I need the uprights of a reception robot's torso. Two stand side by side on the chassis, with centre lines 180 mm apart, and carry the shelves, the electronics and the head. Take the top of the 8 mm foot plate as zero. The underside of the top plate is at 812 mm, and flat plates join the uprights at several heights between, some lying across them and some standing against their front and back. A cable trunk about 90 mm wide rises between the two. Keep each upright within 50 mm across the robot and 70 mm front to back.

The worst load is a person leaning with 250 N, from any side, at 880 mm; the pair shares it. The cameras at the top shouldn't sway by more than a couple of millimetres. It's indoors and outdoors, behind covers. We need 200 a year.

Each upright takes half of 250 N × 0.88 m, so 110 N m at its foot. A closed tube suits that, because the lean can come from any side and flat plates weld easily to flat faces. I use a 40 × 60 × 2.5 mm rectangular tube in S235, with the 40 mm side across the robot, which leaves 140 mm between the two for the cables.

Sideways is the weak direction. The section modulus there is about 6,000 mm³, so the stress is 110,000 / 6,000 = 18 MPa, far below yield. Stiffness matters more: even with no help from the plates, the top moves about 1 mm.

The piece is stock tube, sawn square to 812 mm, with no holes. Everything that needs a thread or a position is on the plates, so the two uprights are alike and either end can stand down.

CAD program (build123d, mm):

```python
"""Spine tube."""

from build123d import *

PLATE_Z = 306
PLATE_T = 8
PLATE_TOP = PLATE_Z + PLATE_T
SPINE_W = 40
SPINE_D = 60
SPINE_WALL = 2.5
FOOT_T = 8
TOP_Z = 1134
width = SPINE_W
depth = SPINE_D
wall = SPINE_WALL
length = TOP_Z - PLATE_TOP - FOOT_T

with BuildPart() as tube:
    with BuildSketch():
        RectangleRounded(width, depth, wall + 1.5)
        RectangleRounded(width - 2 * wall, depth - 2 * wall, 1.5, mode=Mode.SUBTRACT)
    extrude(amount=length)

result = tube.part
```
